- As a plate carrier drives out, this part on its side face pushes a sprung door down and then slides over it.
- Datum: the carrier's front edge and underside. The carrier is aluminium, 9 mm thick.
- Door: powder-coated aluminium, hinged 4.5 mm below the underside. It stands 36.5 mm above the hinge and falls outward; its inner face is 3 mm from the hinge axis.
- Springs close it with 93 N mm when shut and 180 N mm when open.
- At full travel the carrier's front edge is 139 mm past the hinge.
- It passes a hatch whose sill is 2 mm below the underside and whose side is 8 mm from the carrier's side face.
- While the plate is scanned sideways, the front edge comes within 30 mm of the hatch wall.
- A link occupies the side face from 155 mm back.
- Dark chamber, 40 °C, wiped with ethanol. 600 a year.

The aluminium carrier would scrape the door's coating at every cycle, so the sliding piece is acetal, which runs dry. It is laser-cut from 4 mm black sheet and held by two M3 screws; their heads pass the hatch side with 2 mm left.

The nose reaches 22 mm ahead of the carrier, so the door is nearly flat before the carrier arrives. During scanning it still stays 8 mm behind the hatch wall. It first touches the door about 9 mm above the hinge, which takes 93 / 9 = 10 N. A radius of 2 mm and a sloping underside then lead it over the falling door.

The sole lies 0.4 mm below the carrier. The open door presses on it with about 180 / 36.5 = 5 N and never touches the aluminium. The sill is still 1.6 mm lower.

The sole runs back to 150 mm from the carrier's front edge. At full travel it covers the door from tip to hinge, so the door cannot spring up behind it, and it ends 5 mm short of the link.

The model, in build123d:

```python
"""Runner. The front is at -x and z points up; the origin lies at the carrier's underside, 50 mm behind its front edge and 72 mm inside the side face that the runner sits on."""

from build123d import *

LENGTH, HALF, BOTTOM, TOP = 540, 196, 28.5, 325
SKIN, FLANGE, PANEL = 1.5, 18, 1
REAR = LENGTH - SKIN  # outer face of the rear panel
FAN = (-125, 243)
COOLER = (-123, 82)
INLET = (134, 58)
GAS = (172, 107)
PLUG = (-5, 88)
COOLER_EARS, FAN_HOLES = [(22, 32), (-23, -35)], 82.5
PLATE, BASE_Z, DECK_Z, FRAME_X, PARTITION_X, BRIDGE_X = 8, 30, 134, -22, 312, 330
FLOOR, DECK, INSIDE = BASE_Z + PLATE, DECK_Z + PLATE, FRAME_X + PLATE
SIDES = (134, -153)
DECK_HALF = 187
FRAME_TOP = 321
BASE_END = 528
HOOD_WALL_X = 388
HOOD_WALL = 2
READ_X, READ_Y = 100, -15  # the optical axis
BUSH_HEIGHT = 15
STAGE_RODS, CARRIAGE_X, CARRIAGE_Z, STAGE_SCREW = (90, -120), 238, 80, (-60, 60.5)
CARRIAGE_TOP = CARRIAGE_Z + PLATE
RAIL_X = 217
CROSS_SCREW = (256, 107)
CROSS_MOTOR_Y = -20
GUIDE_HEIGHT = 13
CARRIER_Z = CARRIAGE_TOP + GUIDE_HEIGHT
CARRIER_HALF = 72
CARRIER_THICK = 9
PUSHER_Y = -62.6
RUNNER = 4
DOOR_HALF = 130
NOTCHES = (113.25, -113.25, 86)
HEATER_GAP = 5
HEATER = (216, 250)
PAN_DEPTH = 3
DRAWER_X, DRAWER_Z, DRAWER_RODS, DRAWER_BUSH_X, DRAWER_SCREW = -36, 164, (62, -162), 171, (-162, 222)
DRAWER_TOP = DRAWER_Z + PLATE
BACK_X = 170
SLOT_PITCH = 30
SLOT_Y = -59
CLIP_SPAN = 69
LINK_Y = -95
SLOTS = [READ_X - SLOT_PITCH * k for k in (4, 3, 2, 1)]
LANDS = [x + SLOT_PITCH / 2 for x in SLOTS[::2]]
SHUTTER_RODS, SHUTTER_Z, SHUTTER_THICK, SHUTTER_SPRING, SLEEVE_END = (-48, -118), 153, 3, 215, 28
SILL_Z = 151
LIFT = (45, 100)
COLUMN_Y = 130
BRACKET = 3
ARM_Z = 146
LIFT_GUIDE_Z = 174.5
LIFT_MOTOR_Z = 215
PORT_Z = 255
GALLOWS_Z = 300
BARREL_FLANGE = 3
DETECTOR_HEIGHT = 10
MONO, MONO_WALL, MONO_FLOOR, LID, BEAM, SLIT_Y, WHEEL_R, GRATING_X = (150, 96, 52), 6, 4, 2, 28, 28, 18, 44
MODULES = (90, 110)
MONOS = [Pos(228, 135, DECK), Pos(456, -36, DECK) * Rot(0, 0, -90)]  # excitation, emission
GRATING_ANGLE = 20  # 1200 lines a mm: 230 to 1000 nm between 8 and 38 degrees, counted from the zero order
BOARD_X = 474
BOARD_Y = 20
BOARD_Z = 247
TRAY_LEG = 108
BOARD_HOLES = [(x, y) for x in (-54, 54) for y in (-77, 0, 77)]
SUPPLY = (420, 90)
REFERENCE = (480, 160, DECK)
UP, DOWN, FRONT, BACK, LEFT, RIGHT = (0, 0, 1), (0, 0, -1), (-1, 0, 0), (1, 0, 0), (0, 1, 0), (0, -1, 0)
ON = (Align.CENTER, Align.CENTER, Align.MIN)
CUT = Mode.SUBTRACT


def facing(way, *points):
    """Places whose z points that way."""
    return [Plane(p, x_dir=(0, 1, 0) if way[0] else (1, 0, 0), z_dir=way).location for p in points]


def grid(places, a, b=0):
    """Two or four places at centres a x b about each given one."""
    return [p * Pos(x, y) for p in places for x in sorted({-a / 2, a / 2}) for y in sorted({-b / 2, b / 2})]


def on_monos(places):
    return [m * p for m in MONOS for p in places]


STAGE_MOTOR, DRAWER_MOTOR = facing(FRONT, (PARTITION_X + PLATE, *STAGE_SCREW), (BRIDGE_X + PLATE, *DRAWER_SCREW))
STAGE_NUT, DRAWER_NUT = facing(BACK, (CARRIAGE_X + PLATE / 2, *STAGE_SCREW), (BACK_X + PLATE, *DRAWER_SCREW))
CROSS_MOTOR, = facing(LEFT, (CROSS_SCREW[0], CROSS_MOTOR_Y, CROSS_SCREW[1]))
CROSS_NUT, = facing(RIGHT, (CROSS_SCREW[0], READ_Y + CARRIER_HALF, CROSS_SCREW[1]))
LIFT_MOTOR, = facing(DOWN, (*LIFT, LIFT_MOTOR_Z))
LIFT_NUT = Pos(*LIFT, ARM_Z + BRACKET)
STAGE_BUSHES = facing(DOWN, *[(CARRIAGE_X, y, CARRIAGE_Z) for y in STAGE_RODS])
DRAWER_BUSHES = facing(UP, *[(DRAWER_BUSH_X, y, DRAWER_TOP) for y in DRAWER_RODS])
STAGE_ROD_Z, DRAWER_ROD_Z = CARRIAGE_Z - BUSH_HEIGHT, DRAWER_TOP + BUSH_HEIGHT
CROSS_GUIDE = Pos(RAIL_X, READ_Y, CARRIAGE_TOP) * Rot(0, 0, 90)
LIFT_GUIDE = Plane((LIFT[0], COLUMN_Y, LIFT_GUIDE_Z), x_dir=UP, z_dir=RIGHT).location
CARRIER = Pos(READ_X, READ_Y, CARRIER_Z)
ROD_ENDS = [*facing(FRONT, *[(FRAME_X, y, STAGE_ROD_Z) for y in STAGE_RODS], *[(FRAME_X, y, DRAWER_ROD_Z) for y in DRAWER_RODS]),
            *facing(BACK, *[(PARTITION_X + PLATE, y, STAGE_ROD_Z) for y in STAGE_RODS], *[(BRIDGE_X + PLATE, y, DRAWER_ROD_Z) for y in DRAWER_RODS])]  # in reamed seats
BARREL, CONDENSER, COLLIMATOR = [Pos(READ_X, READ_Y, z) for z in (ARM_Z + BRACKET, FLOOR + DETECTOR_HEIGHT, GALLOWS_Z + BRACKET)]
HEATERS = [*facing(UP, (READ_X, READ_Y, DECK_Z - HEATER_GAP)), *facing(DOWN, (READ_X, READ_Y, FLOOR + HEATER_GAP))]
HEATER_POSTS = grid([HEATERS[0], HEATERS[1] * Pos(0, 0, -PAN_DEPTH)], HEATER[0] - 16, HEATER[1] - 16)
BOARD = Pos(BOARD_X, BOARD_Y, BOARD_Z)
SLITS = [Plane((0, y, BEAM), x_dir=UP, z_dir=FRONT).location for y in (-SLIT_Y, SLIT_Y)]  # fibre side, lamp or tube side
WHEEL = Plane((0, WHEEL_R - SLIT_Y, BEAM), x_dir=UP, z_dir=BACK).location
GRATING, = facing(DOWN, (GRATING_X, 0, MONO[2] + LID))
COUNTER, = facing(LEFT, (READ_X, COLUMN_Y + BRACKET, PORT_Z))
FAN_SEAT, COOLER_SEAT, INLET_SEAT, GAS_SEAT, PLUG_SEAT = facing(BACK, *[(REAR, *p) for p in (FAN, COOLER, INLET, GAS, PLUG)])
EARTH_STUD, = facing(FRONT, (REAR, 15, 55))  # its head lies flush
EARTHS = [Pos(505, 60, FLOOR), Pos(505, 35, FLOOR), EARTH_STUD * Pos(0, 0, PANEL)]  # inlet's earth, bonding point, rear panel
HINGES = [(FRAME_X, s * (DOOR_HALF + 5.3)) for s in (1, -1)]
WALL_TIES = [(x, y) for x in (5, 215) for y in SIDES] + [(PARTITION_X + PLATE / 2, y) for y in (-100, 60)]
COVER_EDGE = FLANGE / 2 + 1
HEMS = facing(DOWN, *[(x, s * (HALF - COVER_EDGE - 0.5), BOTTOM) for x in (25, 280) for s in (-1, 1)])  # toothed washers earth the cover here
SUPPLY_FEET = grid(facing(DOWN, (*SUPPLY, BASE_Z)), 0, 78)
RETAINERS = [(x, SLOT_Y + s * (CLIP_SPAN + 4)) for x in LANDS for s in (-1, 1)]
LIFT_RAIL_HOLES = (-12.5, 12.5)
KEEPER_HOLES = [(x, PUSHER_Y + 8) for x in (68, 116)]
LID_HOLES = [(x, s * (MONO[1] - MONO_WALL) / 2) for x in (20, MONO[0] - 20) for s in (-1, 1)]
MONO_HOLES = [(75, -24), (75, 24), (114, 0)]
MIRROR_HOLES = facing(BACK, *[(MONO[0], y, BEAM + z) for y, z in ((0, -2), (-24, -9), (24, -9), (0, 10))])
SLIT_HOLES, WHEEL_HOLES, GRATING_HOLES = grid(SLITS, 16), grid([WHEEL * Rot(180, 0, 0)], 32), grid([GRATING], 23, 23)
SCREWS = {
    "Base screw": ("ISO4762 M4x16", facing(DOWN, *[(*p, BASE_Z) for p in WALL_TIES])),
    "Sill screw": ("ISO4762 M4x16", facing(DOWN, *[(FRAME_X + PLATE / 2, y, BASE_Z) for y in (-120, 120)])),
    "Deck screw": ("ISO4762 M4x16", facing(UP, *[(*p, DECK) for p in WALL_TIES])),
    "Frame screw": ("ISO4762 M4x16", facing(FRONT, *[(FRAME_X, y, DECK_Z + PLATE / 2) for y in (-112, 112)])),
    "Bridge screw": ("ISO4762 M4x16", facing(DOWN, *[(BRIDGE_X + PLATE / 2, y, DECK_Z) for y in (-160, 50)])),
    "Rod screw": ("ISO4762 M5x10", [p * Pos(0, 0, 1.2) for p in ROD_ENDS]),
    "Rail screw": ("ISO4762 M4x16", facing(FRONT, *[(FRAME_X, y, FRAME_TOP - PLATE / 2) for y in (-120, -40, 40, 120)])),
    "Collar screw": ("ISO4762 M3x16", facing(BACK, *[(INSIDE, *p) for p in ((-100, SILL_Z), (-22, SILL_Z), (48.5, 268), (-128, 279.5))])),
    "Hood screw": ("ISO7380 M3x8", [facing(way, (x, way[1] * (DECK_HALF + SKIN), DECK_Z + PLATE / 2))[0] for way in (LEFT, RIGHT) for x in (20, 190, 360)]),
    "Hood wall screw": ("ISO7380 M4x8", facing(UP, *[(HOOD_WALL_X + 12, y, DECK + HOOD_WALL) for y in (-150, 0, 150)])),
    "Stage bush screw": ("ISO7380 M5x16", grid([p * Pos(0, 0, -PLATE) * Rot(180, 0, 0) for p in STAGE_BUSHES], 50, 30.5)),
    "Drawer bush screw": ("ISO7380 M5x16", grid([p * Pos(0, 0, -PLATE) * Rot(180, 0, 0) for p in DRAWER_BUSHES], 50, 30.5)),
    "Stage motor screw": ("ISO4762 M3x12", grid([STAGE_MOTOR * Pos(0, 0, PLATE)], 31, 31)),  # NEMA 17
    "Drawer motor screw": ("ISO4762 M3x12", grid([DRAWER_MOTOR * Pos(0, 0, PLATE)], 31, 31)),
    "Cross motor screw": ("ISO4762 M2.5x12", grid([CROSS_MOTOR * Pos(0, 0, PLATE)], 23, 23)),  # NEMA 11
    "Lift motor screw": ("ISO4762 M2.5x6", grid([LIFT_MOTOR * Pos(0, 0, BRACKET)], 23, 23)),
    "Stage nut screw": ("ISO7380 M3x10", grid([STAGE_NUT * Pos(0, 0, 3.5)], 16)),
    "Drawer nut screw": ("ISO7380 M3x10", grid([DRAWER_NUT * Pos(0, 0, 3.5)], 16)),
    "Cross nut screw": ("ISO7380 M3x10", grid([CROSS_NUT * Pos(0, 0, 3)], 14)),
    "Lift nut screw": ("ISO7380 M3x6", grid([LIFT_NUT * Pos(0, 0, 3)], 14)),
    "Nut block screw": ("ISO7380 M4x16", grid(facing(UP, (CARRIAGE_X, STAGE_SCREW[0], CARRIAGE_TOP)), 0, 20)),
    "Motor plate screw": ("ISO7380 M3x12", grid(facing(DOWN, (CROSS_SCREW[0], CROSS_MOTOR_Y + PLATE / 2, CARRIAGE_Z)), 15)),
    "Cross link screw": ("ISO7380 M3x16", grid(facing(LEFT, (RAIL_X + 1, READ_Y + CARRIER_HALF + PLATE, CARRIER_Z + CARRIER_THICK / 2)), 16)),
    "Cross rail screw": ("ISO4762 M3x8", [CROSS_GUIDE * Pos(x, 0, 3.5) for x in (-75, -50, 50, 75)]),
    "Lift rail screw": ("ISO4762 M4x8", [LIFT_GUIDE * Pos(x, 0, -BRACKET) * Rot(180, 0, 0) for x in LIFT_RAIL_HOLES]),
    "Carrier screw": ("ISO7380 M3x12", grid([CROSS_GUIDE * Pos(0, 0, GUIDE_HEIGHT + CARRIER_THICK)], 20, 20)),
    "Arm screw": ("ISO7380 M3x6", grid([LIFT_GUIDE * Pos(0, 0, GUIDE_HEIGHT + BRACKET)], 20, 20)),
    "Keeper screw": ("ISO7380 M3x8", [CARRIER * Pos(*p, CARRIER_THICK + 1) for p in KEEPER_HOLES]),
    "Runner screw": ("ISO7380 M3x10", [CARRIER * p for p in facing(LEFT, *[(x, CARRIER_HALF + RUNNER, 5.5) for x in (-30, 60)])]),
    "Head screw": ("ISO7380 M3x6", grid([BARREL * Pos(0, 0, BARREL_FLANGE)], 28)),
    "Collimator screw": ("ISO7380 M3x10", [COLLIMATOR]),  # draws it against three set screws, which aim it
    "Aiming screw": ("ISO4026 M3x5", [COLLIMATOR * Rot(0, 0, a) * Pos(0, 9, 0.5) for a in (0, 120, 240)]),
    "Condenser screw": ("ISO7380 M3x8", grid([CONDENSER * Pos(0, 0, BARREL_FLANGE)], 32)),
    "Detector screw": ("ISO4762 M4x16", grid(facing(DOWN, (READ_X, READ_Y, BASE_Z)), 0, 30)),
    "Upper heater screw": ("ISO7380 M3x12", [p * Pos(0, 0, HEATER_GAP + PLATE) for p in HEATER_POSTS[:4]]),
    "Lower heater screw": ("ISO7380 M3x12", [p * Pos(0, 0, PAN_DEPTH + HEATER_GAP + PLATE) for p in HEATER_POSTS[4:]]),
    "Column screw": ("ISO4762 M4x10", facing(UP, *[(x, COLUMN_Y + 17, DECK + BRACKET) for x in (35, 95)])),
    "Counter screw": ("ISO4762 M3x8", grid([COUNTER * Pos(0, 0, -BRACKET) * Rot(180, 0, 0)], 28)),
    "Back screw": ("ISO7380 M4x16", facing(DOWN, *[(BACK_X + PLATE / 2, y, DRAWER_Z) for y in (-128, -80, 20)])),
    "Retainer screw": ("ISO7380 M3x8", facing(UP, *[(*p, DRAWER_TOP + 0.8) for p in RETAINERS])),
    "Slot board screw": ("ISO7380 M3x5", facing(UP, *[(x, LINK_Y, DRAWER_TOP - 2.4) for x in (*LANDS, READ_X - SLOT_PITCH / 2)])),
    "Shutter screw": ("ISO7380 M4x10", facing(FRONT, *[(DRAWER_X - SHUTTER_THICK, y, SHUTTER_Z) for y in SHUTTER_RODS])),
    "Spring screw": ("ISO7380 M4x8", facing(BACK, *[(SLEEVE_END + SHUTTER_SPRING + 1, y, SHUTTER_Z) for y in SHUTTER_RODS])),
    "Hinge screw": ("ISO10642 M3x14", facing(BACK, *[(INSIDE, y, z) for _, y in HINGES for z in (106, 122)])),
    "Door stop screw": ("ISO4762 M3x6", facing(FRONT, *[(FRAME_X, y, 122) for y in NOTCHES[:2]])),
    "Box screw": ("ISO4762 M4x10", on_monos([Pos(*p, MONO_FLOOR) for p in MONO_HOLES])),
    "Lid screw": ("ISO7380 M3x8", on_monos([Pos(*p, MONO[2] + LID) for p in LID_HOLES])),
    "Fibre screw": ("ISO7380 M3x8", on_monos([p * Pos(0, 0, 2.3) for p in SLIT_HOLES[:2]])),
    "Slit screw": ("ISO7380 M3x6", on_monos([p * Pos(0, 0, 0.3) for p in SLIT_HOLES[2:]])),
    "Wheel motor screw": ("ISO7380 M3x6", on_monos([p * Pos(0, 0, 1) for p in WHEEL_HOLES])),
    "Grating motor screw": ("ISO4762 M2.5x6", on_monos([p * Pos(0, 0, LID) for p in GRATING_HOLES])),
    "Holder set screw": ("ISO4026 M3x5", on_monos([GRATING * Rot(0, 0, GRATING_ANGLE) * p for p in facing(BACK, (7.5, 0, 10.5))])),
    "Wheel set screw": ("ISO4026 M3x4", on_monos([WHEEL * p for p in facing(BACK, (4.5, 0, 13.5))])),
    "Mirror screw": ("ISO4762 M3x14", on_monos(MIRROR_HOLES[:1])),  # draws the mirror against three set screws, which tip, tilt and focus it
    "Focus screw": ("ISO4026 M3x8", on_monos(MIRROR_HOLES[1:])),
    "Module screw": ("ISO4762 M4x10", grid([m * Pos(-length - 6, SLIT_Y, 4) for m, length in zip(MONOS, MODULES)], 0, 24)),
    "Reference screw": ("ISO4762 M4x16", grid(facing(DOWN, (*REFERENCE[:2], DECK_Z)), 0, 24)),
    "Supply screw": ("ISO4762 M3x20", [p * Pos(0, 0, 0.8) for p in SUPPLY_FEET]),
    "Earth screw": ("ISO4762 M4x8", [p * Pos(0, 0, 1.3) for p in EARTHS[:2]]),
    "Tray screw": ("ISO4762 M4x8", facing(UP, *[(x, TRAY_LEG + 11, DECK + SKIN) for x in (465, 498)])),
    "Board screw": ("ISO7380 M3x6", [BOARD * Pos(*p, 1.6) for p in BOARD_HOLES]),
    "Fascia screw": ("TAPPING 3.5x14", facing(BACK, *[(INSIDE, s * y, z) for y, z in ((168, 78), (180, 265)) for s in (-1, 1)])),
    "Brow screw": ("TAPPING 3.5x19", facing(BACK, *[(INSIDE, y, 303) for y in (-165, 165)])),
    "Cap screw": ("TAPPING 3.5x19", facing(BACK, *[(INSIDE, y, 303) for y in (-140, 140)])),
    "Pod screw": ("TAPPING 3.5x19", facing(BACK, (INSIDE, 88, 272), (INSIDE, 155, 268))),
    "Panel screw": ("ISO7045 M3x5", facing(BACK, *[(REAR, y, z) for y in (-54, 48.5) for z in (247, 272)])),
    "Flange screw": ("ISO7045 M4x8", facing(DOWN, *[(BASE_END - 8, y, BASE_Z - PANEL) for y in (-125, -15, 95)])),
    "Fan screw": ("ISO4762 M4x35", grid([FAN_SEAT * Pos(0, 0, -26) * Rot(180, 0, 0)], FAN_HOLES, FAN_HOLES)),
    "Cooler screw": ("ISO7380 M3x8", [COOLER_SEAT * Pos(*p) for p in COOLER_EARS]),
    "Inlet screw": ("ISO7380 M3x8", grid([INLET_SEAT * Pos(0, 0, 4)], 0, 40)),
    "Cover screw": ("ISO7045 M4x6", facing(BACK, *[(LENGTH, y, TOP - COVER_EDGE) for y in (-150, 0, 150)], *[(LENGTH, s * (HALF - COVER_EDGE), z) for s in (-1, 1) for z in (62, 205)])),
    "Hem screw": ("ISO7380 M4x8", [p * Pos(0, 0, 0.5) for p in HEMS]),
}


def heads(name):
    return SCREWS[name][1]


def round_bar(d, z0, z1, places=(Pos(),), mode=Mode.ADD):
    with Locations(*[p * Pos(0, 0, z0) for p in places]):
        Cylinder(d / 2, z1 - z0, align=ON, mode=mode)


def bore(d, z0, z1, places=(Pos(),)):
    round_bar(d, z0, z1, places, CUT)


with BuildPart() as runner:
    with BuildSketch(Plane.XZ.offset(-CARRIER_HALF)) as side:
        Polygon((-72, 3), (-50, -0.4), (100, -0.4), (100, 10), (-72, 10), align=None)
        fillet(side.vertices().group_by(Axis.X)[0], 2)
    extrude(amount=-RUNNER)
    bore(3.4, -RUNNER, 0, [CARRIER.inverse() * p for p in heads("Runner screw")])

result = runner.part
```
